Heater trays are pushed into a hot-air duct like drawers, each on a pair of these runners, one left and one right.

- The runner spans the 720 mm between the duct's two walls and is held only at its ends.
- In the front wall it meets a strip of sheet just 11 mm high. The strip's upper edge is 0.5 mm below the sliding face.
- The tray is 440 mm wide with undersides 24 mm wide along both edges. It must be guided sideways with 1.5 mm of play on each side.
- The heaviest tray is 31 kg, spread along its length.
- The tray below, when lifted to be drawn out, comes to 12.5 mm under the sliding face. It is lifted by 4 mm, and only when its rear end has reached the front wall.
- Air passes at up to 140 °C. The runner is not lubricated.
- 1,600 a year, left and right together.

A runner here is a beam with very little height to spare. Each carries 31 x 9.81 / 2 = 152 N over 720 mm, a bending moment of 152 x 720 / 8 = 13,700 N mm. A flat strip of 30 x 2 mm would see 13,700 / 20 = 685 N/mm² and fold. With one edge turned down and the other up, the section modulus is about 170 mm³ and the stress 13,700 / 170 = 80 N/mm². As the section is not symmetrical, it also bends sideways, which raises this to about 125 N/mm²; mild sheet still bears that.

So it is laser cut from 2 mm galvanised sheet and folded. The inner edge goes down 11 mm, which clears the lifted tray below by 1.5 mm at the front wall. At mid-span the loaded runner may sag by up to 4 mm, but there the tray below is not yet lifted, and 5.5 - 4 = 1.5 mm are left. The outer edge rises 12 mm above the sliding face and guides the tray; it stops 4 mm short of each wall to leave room for the end folds.

Both ends are folded down 11 mm too, to be welded to the wall's strip. The two ends are alike, so the same piece turned round serves the other side. Such short flanges need a narrow die.

The part in CadQuery (millimetres):

```python
"""Tray runner. Its outer edge is turned up to guide the tray."""

import cadquery as cq

STOUT = 2
DUCT_W = 720
RUNNER_W = 26
RUNNER_H = 11
RUNNER_LIP = 14


def flange(start, end, t, height, way=-1):
    """A square fold on the edge of a sheet that lies under z = 0, left of the line from start to end. The height is outside; way 1 folds it up. The inside radius is one thickness."""
    along = cq.Vector(*end) - cq.Vector(*start)
    plane = cq.Plane(origin=cq.Vector(*start), xDir=cq.Vector(along.y, -along.x, 0), normal=-along)
    straight = way * (height - 2 * t)
    return (
        cq.Workplane(plane)
        .moveTo(-t, -t if way > 0 else 0)
        .hLine(t)
        .tangentArcPoint((2 * t, way * 2 * t))
        .vLine(straight)
        .hLine(-t)
        .vLine(-straight)
        .tangentArcPoint((-t, -way * t))
        .hLine(-t)
        .close()
        .extrude(-along.Length)
    )


def pan(width, height, t, depth=0, sides="", way=-1):
    """A sheet of those outside sizes under z = 0, folded at the sides named: Left, Right, Top, Bottom."""
    left, right = -width / 2 + 2 * t * ("L" in sides), width / 2 - 2 * t * ("R" in sides)
    bottom, top = -height / 2 + 2 * t * ("B" in sides), height / 2 - 2 * t * ("T" in sides)
    corners = [(left, bottom), (right, bottom), (right, top), (left, top)]
    piece = cq.Workplane("XY").polyline(corners).close().extrude(-t)
    for side, start, end in zip("BRTL", corners, corners[1:] + corners[:1]):
        if side in sides:
            piece = piece.union(flange(start, end, t, depth, way))
    return piece


end = DUCT_W / 2 - 2 * STOUT
result = pan(RUNNER_W, DUCT_W, STOUT, RUNNER_H, "LTB").union(
    flange((RUNNER_W / 2, -end), (RUNNER_W / 2, end), STOUT, RUNNER_LIP, 1)
)
```
